Stations in this brief run rearward from a servo motor's flange face. The shaft carries the rotor, drives the machine through a coupling, and drives an encoder at its rear end.

- Coupling: Ø35 from −79; a seal lip runs near the flange face.
- Front bearing: bore 40, stations 11 to 29. It locates the shaft both ways and is pressed on from the front.
- Brake hub: bore 48, stations 30 to 58, with an 8 × 7 × 25 key.
- Rotor: bore 48, stations 74 to 234, slid on from the rear and bonded. Its sheets from 80 to 228 have 6 mm tabs reaching in to radius 21.5, in opposed pairs at 90° and 3.75°.
- Rear bearing: bore 25, stations 253.1 to 268.1.
- Encoder: a 4 mm wide tongue enters the rear end by up to 4 mm.
- 1960 N across at −60, 500 N along, 64 N m reversing, 3000 rpm.
- 4,000 a year.

Nominal bending stress is highest where the 35 mm diameter ends, at station 5.4: 1960 N × 65.4 mm is 128 N m, or 30 MPa. C45 carries that easily and can be hardened under the seal lip. The shaft is turned between centres and then ground on them, which keeps all its seats on one axis.

A collar of Ø56 separates the two 48 mm seats and stops the brake hub from one side and the rotor from the other. The hub's seat is 48.055 for a shrink fit; the rotor's is 47.975, to leave room for the bond.

The front bearing rests against the step up to the hub's seat. A circlip in a 37.5 mm groove holds its front. Ahead of the groove the shaft is only 39.9 mm, so the bearing slides freely until its last 18 mm.

Two opposed pairs of keyways, 6 wide and 3 deep, take the tabs and keep the shaft in balance. A 4 × 4.2 mm slot across the rear end drives the encoder.

CAD program (FreeCAD, mm):

```python
"""Shaft."""

import math
import FreeCAD as App
import Part
from FreeCAD import Vector

HOUSING_L = 54
LEAD_IN = 0.5
SHRINK_FIT, GLUE_PLAY = 0.055, 0.025
DRILL_POINT = 140
FRONT_L = 26
STACK_L = 148
FRONT_Z = HOUSING_L
STACK_Z = FRONT_Z + FRONT_L
REAR_Z = STACK_Z + STACK_L
TEETH = 12
POLES = 8
ROTOR_SEAT_D = 48
PACKS = 4
STEP = 360 / math.lcm(TEETH, POLES) / PACKS
END_PLATE_T = 6
KEY_W = 8
KEY_L = 25
KEY_DEPTH = 4
KEYWAY_W, KEYWAY_DEPTH, KEYWAY_CUTTER_D = 6, 3, 32  # for the packs' tabs, in opposed pairs that keep the shaft in balance
KEYWAY_ANGLES = (90, STEP)  # each pair takes one pack face down and one face up, so one lamination gives all four steps
SHAFT_D, SHAFT_OUT, SHAFT_CHAMFER = 35, 79, 1.2
CENTRE_D, CENTRE_PILOT, CENTRE_DEPTH = 7, 3, 7  # 60 degree centre holes
FRONT_BEARING = (40, 80, 18)
FRONT_BEARING_Z = 11
REAR_BEARING, REAR_SHOULDER_D = (25, 52, 15), 31  # 6205
JOURNAL_FIT, JOURNAL_Z = 0.01, 5.4  # k5
GUIDE_D = 39.9  # the front bearing slides over it, so the brake's spline meshes by hand 2 mm before the press begins
CLIP_GROOVE_D = 37.5
CLIP_GROOVE_W = 1.85
COLLAR_D = 56
WAVE_H = 2.4
KEEPER_Z = FRONT_BEARING_Z + FRONT_BEARING[2]
WAVE_SEAT = 42.5  # in the rear bracket
REAR_BEARING_Z = REAR_Z + WAVE_SEAT - WAVE_H - REAR_BEARING[2]
SHAFT_END = REAR_BEARING_Z + REAR_BEARING[2]
ROTOR_Z = STACK_Z - END_PLATE_T
ROTOR_SEAT_END = REAR_Z + END_PLATE_T + 2
BRAKE_HUB_Z, BRAKE_HUB_L = 30, 28
DRIVE_SLOT_W, DRIVE_SLOT_H = 4, 4.2


def tan(degrees):
    return math.tan(math.radians(degrees))


def revolved(profile):
    """A solid of revolution through corners (r, z)."""
    points = [Vector(r, 0, z) for r, z in profile]
    face = Part.Face(Part.makePolygon(points + points[:1]))
    return face.revolve(Vector(0, 0, 0), Vector(0, 0, 1), 360)


def tube(outside, bore, length):
    return Part.makeCylinder(outside / 2, length).cut(Part.makeCylinder(bore / 2, length))


def slot(centre, across, spacing, width, depth):
    """A slot along Z; spacing is between the centres of its ends, across and depth are vectors."""
    side, end = across * (width / 2), Vector(0, 0, width / 2)
    low, high = centre - Vector(0, 0, spacing / 2), centre + Vector(0, 0, spacing / 2)
    outline = Part.Wire([
        Part.LineSegment(low + side, high + side).toShape(),
        Part.Arc(high + side, high + end, high - side).toShape(),
        Part.LineSegment(high - side, low - side).toShape(),
        Part.Arc(low - side, low - end, low + side).toShape(),
    ])
    return Part.Face(outline).extrude(depth)


def drill_point(d):
    return d / 2 / tan(DRILL_POINT / 2)


def shaft_front_profile(stock=0):
    """From the tip to the collar; stock is left on the ground diameters."""
    r, journal, seat = SHAFT_D / 2 + stock, (FRONT_BEARING[0] + JOURNAL_FIT) / 2 + stock, (ROTOR_SEAT_D + SHRINK_FIT) / 2 + stock
    guide, groove, collar, hub_end = GUIDE_D / 2 + stock, FRONT_BEARING_Z - CLIP_GROOVE_W, COLLAR_D / 2, BRAKE_HUB_Z + BRAKE_HUB_L
    return [(SHAFT_D / 2 - SHAFT_CHAMFER, -SHAFT_OUT), (r, SHAFT_CHAMFER + stock - SHAFT_OUT), (r, JOURNAL_Z), (guide - stock - LEAD_IN, JOURNAL_Z), (guide, JOURNAL_Z + LEAD_IN + stock),
            (guide, groove), (journal, FRONT_BEARING_Z), (journal, KEEPER_Z), (seat - stock - LEAD_IN, KEEPER_Z), (seat, KEEPER_Z + LEAD_IN + stock), (seat, hub_end), (collar - LEAD_IN, hub_end), (collar, hub_end + LEAD_IN)]


def shaft_rear_profile(stock=0):
    """From the rear end to the collar."""
    journal, seat, collar = (REAR_BEARING[0] + JOURNAL_FIT) / 2 + stock, (ROTOR_SEAT_D - GLUE_PLAY) / 2 + stock, COLLAR_D / 2
    return [(journal - stock - LEAD_IN, SHAFT_END), (journal, SHAFT_END - LEAD_IN - stock), (journal, REAR_BEARING_Z), (REAR_SHOULDER_D / 2, REAR_BEARING_Z), (REAR_SHOULDER_D / 2, ROTOR_SEAT_END),
            (seat - stock - 1, ROTOR_SEAT_END), (seat, ROTOR_SEAT_END - 1 - stock), (seat, ROTOR_Z), (collar - LEAD_IN, ROTOR_Z), (collar, ROTOR_Z - LEAD_IN)]


KEY_Z = BRAKE_HUB_Z + BRAKE_HUB_L / 2
KEYWAY_CUTTER_R = (ROTOR_SEAT_D + KEYWAY_CUTTER_D) / 2 - KEYWAY_DEPTH

cone = (CENTRE_D - CENTRE_PILOT) / 2 / tan(30)
centre = revolved([(0, 0), (CENTRE_D / 2, 0), (CENTRE_PILOT / 2, -cone), (CENTRE_PILOT / 2, -CENTRE_DEPTH), (0, -CENTRE_DEPTH - drill_point(CENTRE_PILOT))])
groove = tube(COLLAR_D, CLIP_GROOVE_D, CLIP_GROOVE_W)

shaft = revolved([(0, -SHAFT_OUT), *shaft_front_profile(), *shaft_rear_profile()[::-1], (0, SHAFT_END)])
shaft = shaft.cut(centre.rotated(Vector(0, 0, 0), Vector(1, 0, 0), 180).translated(Vector(0, 0, -SHAFT_OUT)))
shaft = shaft.cut(centre.translated(Vector(0, 0, SHAFT_END)))
shaft = shaft.cut(groove.translated(Vector(0, 0, FRONT_BEARING_Z - CLIP_GROOVE_W)))

# keyway of the brake hub
shaft = shaft.cut(slot(Vector(ROTOR_SEAT_D / 2 - KEY_DEPTH, 0, KEY_Z), Vector(0, 1, 0), KEY_L - KEY_W, KEY_W, Vector(KEY_DEPTH + 1, 0, 0)))

for angle in KEYWAY_ANGLES:  # keyways of the packs, which run out in the collar
    for side in (-1, 1):
        keyway = slot(Vector(side * KEYWAY_CUTTER_R, -KEYWAY_W / 2, (STACK_Z + ROTOR_SEAT_END) / 2), Vector(1, 0, 0),
                      ROTOR_SEAT_END - STACK_Z, KEYWAY_CUTTER_D, Vector(0, KEYWAY_W, 0))
        shaft = shaft.cut(keyway.rotated(Vector(0, 0, 0), Vector(0, 0, 1), angle))

# drives the encoder
shaft = shaft.cut(Part.makeBox(DRIVE_SLOT_W, COLLAR_D, DRIVE_SLOT_H, Vector(-DRIVE_SLOT_W / 2, -COLLAR_D / 2, SHAFT_END - DRIVE_SLOT_H)))

result = shaft.removeSplitter()
Part.show(result)
```
